- Carries a drone's camera between its roll motor and its pitch axis. 100 a year.
- Datum: where both axes cross; x right as seen from in front, y back, z up.
- Roll motor: 28 mm output face at y = 52, looking forward. Pitch motor: 28 mm base at x = -53, looking left. Each has four M2.5 threads on an 18 mm circle.
- Right-hand pivot: ball bearing, 10 x 4 mm, from x = 51 to 55.
- Camera: about 0.2 kg, x from -27 to 49, sweeping a radius of 40 mm about x. It pitches from 30 degrees up to 120 down, and its view forward stays free.
- Stops: two 5 mm pegs on the camera's right side, at (y, z) = (-15.8, -2.4) and (2.4, 15.8) when level, meet the yoke at the ends of pitch. A finger behind, 20 mm wide with its underside at z = 24.1, meets it at 45 degrees of roll either way.
- Two 1.5 mm looms run from the roll axis to the pitch motor and must not snag.

The stops set the height of the bar. At the ends of pitch a peg's centre lies 12.5 mm off the bar's middle plane, so with its 2.5 mm radius the edge must be at 10 mm. The finger gives the same 10 mm at 45 degrees of roll. The bar is therefore 20 mm high throughout, and 6 mm thick.

Holding the camera at both ends keeps the pitch shaft from carrying it as a cantilever. The back's inner face is at y = 46, nearly 6 mm clear of the swinging camera. On the left it slants forward to the motor, which shortens the way, and the front stays open.

Both motor faces must be square to each other or the axes won't be, so I mill the yoke in one piece from 6061 plate with both faces in one cut, then anodise it. The looms pass a 6 mm hole on the roll axis and lie in a groove, 3.8 wide and 3.2 deep, along the inner face. The bearing is bonded into a 10.1 mm seat, so it doesn't strain the pitch motor.

The model, in CadQuery:

```python
"""Yoke."""

import cadquery as cq

GM_D = 28
GM_L = 26
GM_HOLES = 18
GM_LEAD_HOLE = 6
BEAM_W = 20
BAR_CROWN = 0.1
YOKE_BACK, YOKE_T, BAR_CORNER_R = 46, 6, 6.5
LOOM_GROOVE, LOOM_CUTTER_D = (3.8, 3.2), 16  # width and depth; the looms lie sunk in this groove, which runs out on the cutter's diameter
CAMERA_LEFT = -27
CAMERA_RIGHT = 49
CAMERA_GAP = 2
IDLER_SEAT_D = 10.1
PITCH_FACE = CAMERA_LEFT - GM_L  # the pitch motor's mounting face beside it
IDLER_FACE = CAMERA_RIGHT + CAMERA_GAP
CLEAR = {2: 2.4, 2.5: 2.9, 3: 3.4, 4: 4.3}  # clearance holes for screws

GROOVE_OFFSET = LOOM_CUTTER_D / 2 - LOOM_GROOVE[1]  # from a bar's face out to the centre of its groove's run-out
YOKE_SLANT = [cq.Vector(CAMERA_LEFT + 4, YOKE_BACK), cq.Vector(PITCH_FACE, 20)]  # the inner face from the back to the left cheek


def beside(points, distance):
    """The same path, that far to its left, with sharp corners."""
    sides = [cq.Vector(a.y - b.y, b.x - a.x).normalized() for a, b in zip(points, points[1:])]
    sides = [sides[0], *sides, sides[-1]]
    return [p + (m + n) * (distance / (1 + m.dot(n))) for p, m, n in zip(points, sides, sides[1:])]


def upright_at(points):
    return lambda edge: any((edge.Center() - p).Length < 1e-3 for p in points)


def yoke_way(offset):
    """The looms' way from the roll axis to the pitch motor, that far off the yoke's inner face."""
    corner, end = YOKE_SLANT
    slant = (end - corner).normalized()
    return beside([cq.Vector(0, YOKE_BACK), corner, end - slant * 8], offset)


inner = [
    cq.Vector(PITCH_FACE, -GM_D / 2),
    *YOKE_SLANT[::-1],
    cq.Vector(CAMERA_RIGHT - 6, YOKE_BACK),
    cq.Vector(IDLER_FACE, YOKE_BACK - 8),
    cq.Vector(IDLER_FACE, -BEAM_W / 2),
]
outer = beside(inner, YOKE_T)

arm = (
    cq.Workplane("XY", origin=(0, 0, -BEAM_W / 2))
    .polyline(inner + outer[::-1])
    .close()
    .extrude(BEAM_W)
    .edges("|Z")
    .filter(upright_at(inner[1:-1]))
    .fillet(BAR_CORNER_R)
    .edges("|Z")
    .filter(upright_at(outer[1:-1]))
    .fillet(BAR_CORNER_R + YOKE_T)
)

groove = (
    cq.Workplane("XY", origin=(0, 0, -LOOM_GROOVE[0] / 2))
    .polyline(yoke_way(GROOVE_OFFSET))
    .offset2D(LOOM_CUTTER_D / 2)
    .extrude(LOOM_GROOVE[0])
)
arm = arm.cut(groove)

# round ends of both cheeks
arm = arm.edges("|X").filter(lambda e: e.Center().y < 0).fillet((BEAM_W - BAR_CROWN) / 2)

roll_screws = (
    cq.Workplane("XZ", origin=(0, YOKE_BACK + YOKE_T, 0))
    .polarArray(GM_HOLES / 2, 45, 360, 4)
    .circle(CLEAR[2.5] / 2)
    .extrude(YOKE_T)
)
roll_lead = cq.Workplane("XZ", origin=(0, YOKE_BACK + YOKE_T, 0)).circle(GM_LEAD_HOLE / 2).extrude(YOKE_T)
pitch_screws = (
    cq.Workplane("YZ", origin=(PITCH_FACE - YOKE_T, 0, 0))
    .polarArray(GM_HOLES / 2, 45, 360, 4)
    .circle(CLEAR[2.5] / 2)
    .extrude(YOKE_T)
)
idler_seat = cq.Workplane("YZ", origin=(IDLER_FACE, 0, 0)).circle(IDLER_SEAT_D / 2).extrude(YOKE_T)

result = arm.cut(roll_screws).cut(roll_lead).cut(pitch_screws).cut(idler_seat)
```
